This is the chassis of a small indoor robot; 100 are needed a year. From the centre of its top face, four wheel arms bolt underneath, each by four M5 screws on 86 x 64 mm, centred 174 mm out and 184 mm across, repeated every quarter turn. Their 100 mm wheels lie 276 mm out and 175 mm across, tops 70 mm down, and rise 8 mm. An equipment tray bolts on 108 mm down, by M5 screws 242 mm out and 80 mm either side of each centre line.

A 182 x 188 mm battery case enters from above. A target socket, on 97 x 54 mm M5 centres, stands 203 mm forward and brings 67 N m, spread by a bearer below. Two of four handles lift 180 N each; their M5 studs lie at x = ±116 and ±232, y = ±242 mm. Cover frame: M4, 232 mm square. Switch panel: M4, 152 x 104 mm, 190 mm rearward. An 18 mm sensor sits 91 mm down in each side; rear controls need one 22 mm hole, 48 mm down at x = -70 mm, and three 12 mm holes, 30 mm down at x = -22, 22 and 70 mm.

The deck must join four wheel arms, a tray and a target socket, and still let the wheels move. One sheet of 2 mm mild steel, laser cut and folded, does this without a welded frame.

The 520 mm square top has skirts on all sides. They are only 41 mm deep near the corners, which leaves about 21 mm over a raised wheel. Over the middle 212 mm they reach down 108 mm and turn in by 28 mm, so the tray screws to these lips. The skirts also stiffen the edges near the handles.

The 212 mm square opening leaves 12 to 15 mm round the battery case. Threads for covers and tray are clinch nuts, as 2 mm sheet is too thin to tap; the arm screws pass through 5.5 mm holes. Front and rear skirts lap over the side ones with a 0.3 mm seam, so the corners need no welding. Inside bends are 2 mm.

Raw laser-cut edges can cut a hand that reaches through the opening or takes hold of a skirt. So all cut edges are broken by 0.4 mm on both faces before the sheet is folded, except those of the 5.4 and 6.4 mm holes, where the clinch nuts need the full edge to grip. The break is milled, and filed in the tight inside corners, because tumbling or brushing would round the clinch nuts' holes too. It leaves 1.2 mm of the sheet's 2 mm edge flat. The program gives it as a note and leaves it out of the solid.

CAD program (CadQuery, mm):

```python
"""Deck."""

import cadquery as cq

DECK = 520
DECK_Z = 170  # its top above the floor
SHEET = 2  # thickness, and inside bend radius
SKIRT_CORNER, SKIRT_KNEE, SKIRT_DEEP = 41, 74, 108  # depths below the top
SKIRT_SHOULDER, SKIRT_FOOT = 153, 106  # half widths of the deep part
LIP = 28  # turned in at the foot of each skirt
SEAM = 0.3  # between two flanges at a corner
# edge break 0.4 on all cut edges but those of the clinch nuts' holes; milled on the flat blank, not modelled
BAY, BAY_R = 212, 4  # opening for the case
RIM_SCREWS = 232
PANEL_Y = 190
PANEL_SCREWS = (152, 104)
PANEL_WINDOW = (132, 104)  # in the deck
SIGNAL_D = 12
SENSOR_Z, SENSOR_D = 79, 18
STOP_AT = (-70, 122)
STOP_D = 22
CHARGE_AT = (70, 140)
BRANCH_AT = ((-22, 140), (22, 140))
BRANCH_D = 12
CLEAR = {3: 3.4, 4: 4.5, 5: 5.5, 6: 6.6}  # clearance holes, ISO 273
CLINCH = {4: (5.4, 7.9), 5: (6.4, 8.7)}  # shank and body of the clinch nuts
FLOOR_SCREWS = [(242, -80), (242, 80)]  # u, out from the deck's centre, and v, across
ARM_V = 184
BRACKET_SCREWS = (86, 64)
BRACKET_SCREWS_U = 174
HANDLE_X = 174
HANDLE_Y = 242
HANDLE_SPAN = 116
SOCKET_Y = -203
FOOT_SCREWS = (97, 54)


def grid(size, x=0, y=0):
    """The corners of a rectangular hole pattern."""
    return [(x + i * size[0] / 2, y + j * size[1] / 2) for j in (-1, 1) for i in (-1, 1)]


def round_four(points):
    """Points (u, v), repeated every quarter turn."""
    return [p for u, v in points for p in ((-u, -v), (v, -u), (u, v), (-v, u))]


def folded(length, width, depth, t):
    """A sheet along x, folded down at both sides and in again at the given depth; its top lies at z = 0."""
    middle = cq.Workplane("XY", origin=(0, 0, -depth / 2))
    inside = middle.box(length, width - 2 * t, depth - 2 * t).edges("|X").fillet(t)
    return middle.box(length, width, depth).edges("|X").fillet(2 * t).cut(inside)


def skirt(half):
    """The front skirt with its lip; half is its half width at the corners."""
    bend = DECK / 2 - 2.5 * SHEET  # the bend stops short of the corner
    side = [(bend, 0), (bend, -2.5 * SHEET), (half, -2.5 * SHEET), (half, -SKIRT_CORNER), (SKIRT_SHOULDER, -SKIRT_CORNER), (SKIRT_FOOT, -SKIRT_KNEE), (SKIRT_FOOT, -SKIRT_DEEP)]
    outline = (
        cq.Workplane("XZ", origin=(0, LIP - DECK / 2, 0))
        .polyline(side + [(-x, z) for x, z in side[::-1]])
        .close()
        .extrude(LIP)
    )
    return folded(2 * half, DECK, SKIRT_DEEP, SHEET).intersect(outline)


def holes(points, d):
    """Cutters for round holes in the deck's top."""
    return cq.Workplane("XY").pushPoints(points).circle(d / 2).extrude(-SHEET)


def window(width, height, radius, y=0):
    """Cutter for a rounded opening in the deck's top."""
    return cq.Workplane("XY", origin=(0, y, 0)).rect(width, height).extrude(-SHEET).edges("|Z").fillet(radius)


BRACKET_HOLES = round_four(grid(BRACKET_SCREWS, BRACKET_SCREWS_U, ARM_V))
HANDLE_HOLES = [(x + s * HANDLE_SPAN / 2, y) for x, y in grid((2 * HANDLE_X, 2 * HANDLE_Y)) for s in (-1, 1)]
COVER_HOLES = grid((RIM_SCREWS, RIM_SCREWS)) + grid(PANEL_SCREWS, 0, PANEL_Y)
FOOT_HOLES = grid(FOOT_SCREWS, 0, SOCKET_Y)
FLOOR_HOLES = round_four(FLOOR_SCREWS)

deck = cq.Workplane("XY").rect(DECK - 5 * SHEET, DECK - 5 * SHEET).extrude(-SHEET)
front = skirt(DECK / 2)  # front and rear skirts lap over the ends of the side ones
side = skirt(DECK / 2 - SHEET - SEAM)
for flange, angle in ((front, 0), (front, 180), (side, 90), (side, 270)):
    deck = deck.union(flange.rotate((0, 0, 0), (0, 0, 1), angle))

deck = (
    deck.cut(window(BAY, BAY, BAY_R))
    .cut(window(*PANEL_WINDOW, 4, y=PANEL_Y))
    .cut(holes(BRACKET_HOLES + HANDLE_HOLES, CLEAR[5]))
    .cut(holes(COVER_HOLES, CLINCH[4][0]))
    .cut(holes(FOOT_HOLES, CLEAR[5] + 0.5))
)
deck = deck.cut(
    cq.Workplane("XY", origin=(0, 0, -SKIRT_DEEP)).pushPoints(FLOOR_HOLES).circle(CLINCH[5][0] / 2).extrude(SHEET)
)
for plane in ("XZ", "YZ"):
    deck = deck.cut(
        cq.Workplane(plane).center(0, SENSOR_Z - DECK_Z).circle(SENSOR_D / 2 + 0.2).extrude(DECK, both=True)
    )
for (x, z), d in ((STOP_AT, STOP_D), (CHARGE_AT, SIGNAL_D), *[(at, BRANCH_D) for at in BRANCH_AT]):
    deck = deck.cut(cq.Workplane("XZ").center(x, z - DECK_Z).circle(d / 2 + 0.2).extrude(-DECK))

result = deck
```
